Sheets like this one, bonded into a stack 45 mm long, form the iron of a servo motor's stator. 50,000 stacks are needed a year, which takes millions of sheets.

Requirements, from the motor's axis:
- Rotor: ten poles, 44 mm across, up to 6,000 rpm.
- Housing: aluminium bore of 76.00 mm with walls down to 1.6 mm. It must hold the stack against 8.4 N m, from −20 °C to about 85 °C; adhesive is allowed.
- Twelve coils, one a tooth, each of 35 turns, 0.885 mm over the enamel. A needle 1.9 mm wide lays them from the bore.
- Slot insulation: 0.25 mm thick.
- End insulators: three pegs of 1.5 mm on a radius of 35 mm, at 0, 150 and 210°, in line with teeth.
- Low iron loss at the frequency that this speed gives.

Five pole pairs at 100 turns a second make 500 Hz, where thick sheet wastes power. M270-35A, 0.35 mm thick, keeps the loss down. A stack takes 128 sheets, and 6.4 million a year suit a progressive die.

The ring is closed, which keeps the stack round in its thin housing. It is 76.06 mm outside, 0.06 tight. More would overload the walls at −20 °C; the adhesive takes over when the housing is hot.

The bore is 45 mm, so the air gap is 0.5. Slot mouths of 2.4 mm let the needle through with 0.25 on each side. Teeth are 6.4 mm wide. Each tooth's flux splits in two behind it, so the yoke needs at least 3.2 mm; the flat slot bottoms leave more than 3.6.

Peg holes are 1.7 mm and lie behind teeth, where the yoke is deepest. Their uneven spacing allows only one angle for the insulators.

The model, in build123d:

```python
"""Stator lamination."""

import math
from build123d import *

STATOR_SHEET = 0.35
TEETH, STATOR_D, STATOR_BORE = 12, 76.06, 45
TOOTH_W, SLOT_FRONT, SLOT_BACK, SLOT_BOTTOM, SLOT_MOUTH, TOOTH_TIP, SLOT_R = 6.4, 23.7, 33.95, 34.2, 2.4, 0.9, 0.5
TOOTH_PITCH = 360 / TEETH
PEG_R = 35
PEG_HOLE_D = 1.7
PEG_TEETH = (0, 5, 7)


def polar(r, angle):
    return r * math.cos(math.radians(angle)), r * math.sin(math.radians(angle))


def swung(point, angle):
    """A point (x, y) or a corner (x, y, radius), turned about the origin."""
    c, s = polar(1, angle)
    return (point[0] * c - point[1] * s, point[0] * s + point[1] * c, *point[2:])


def rounded_run(points, radii, close=False):
    """Straight edges through the points, with an arc of the given radius at each corner."""
    points, corners = [Vector(p) for p in points], []
    for k, (p, r) in enumerate(zip(points, radii)):
        if not r:
            corners.append((p, None, p))
            continue
        a, b = (points[k - 1] - p).normalized(), (points[(k + 1) % len(points)] - p).normalized()
        half = math.acos(a.dot(b)) / 2
        corners.append((p + a * (r / math.tan(half)), p + (a + b).normalized() * (r / math.sin(half) - r), p + b * (r / math.tan(half))))
    edges = []
    for k, (start, middle, end) in enumerate(corners):
        if middle is not None:
            edges.append(Edge.make_three_point_arc(start, middle, end))
        if close or k + 1 < len(corners):
            edges.append(Edge.make_line(end, corners[(k + 1) % len(corners)][0]))
    return Wire(edges)


def shape(corners, plane=Plane.XY):
    """A flat face from corners (x, y) or (x, y, radius), its normal along the plane's."""
    if sum(a[0] * b[1] - a[1] * b[0] for a, b in zip(corners, [*corners[1:], corners[0]])) < 0:
        corners = corners[::-1]
    return plane * Face(rounded_run([c[:2] for c in corners], [c[2] if len(c) > 2 else 0 for c in corners], close=True))


STATOR_PEGS = [polar(PEG_R, TOOTH_PITCH * k) for k in PEG_TEETH]


def slot_side(wall, radius):
    """Flank and back of half a slot that lies along x, so far clear of the iron. Its bottom is cut flat, to keep the yoke thick."""
    flank, back, (c, s) = TOOTH_W / 2 + wall, SLOT_BACK - wall, polar(1, TOOTH_PITCH / 2)
    return [swung(p, -TOOTH_PITCH / 2) for p in ((SLOT_FRONT + wall, flank, radius), (back, flank, radius), (back, (SLOT_BOTTOM - wall - back * c) / s, radius))]


def mirrored(half):
    """An outline's half on one side of the x axis, and its mirror image."""
    return [*half, *[(x, -y, *r) for x, y, *r in half[::-1]]]


SLOT = mirrored([(STATOR_BORE / 2 - 1, -SLOT_MOUTH / 2), (STATOR_BORE / 2 + TOOTH_TIP, -SLOT_MOUTH / 2, 0.3), *slot_side(0, SLOT_R)])

with BuildPart() as lamination:
    with BuildSketch():
        Circle(STATOR_D / 2)
        Circle(STATOR_BORE / 2, mode=Mode.SUBTRACT)
        with PolarLocations(0, TEETH, TOOTH_PITCH / 2):
            add(shape(SLOT), mode=Mode.SUBTRACT)
        with Locations(*STATOR_PEGS):
            Circle(PEG_HOLE_D / 2, mode=Mode.SUBTRACT)
    extrude(amount=STATOR_SHEET)

result = lamination.part
```
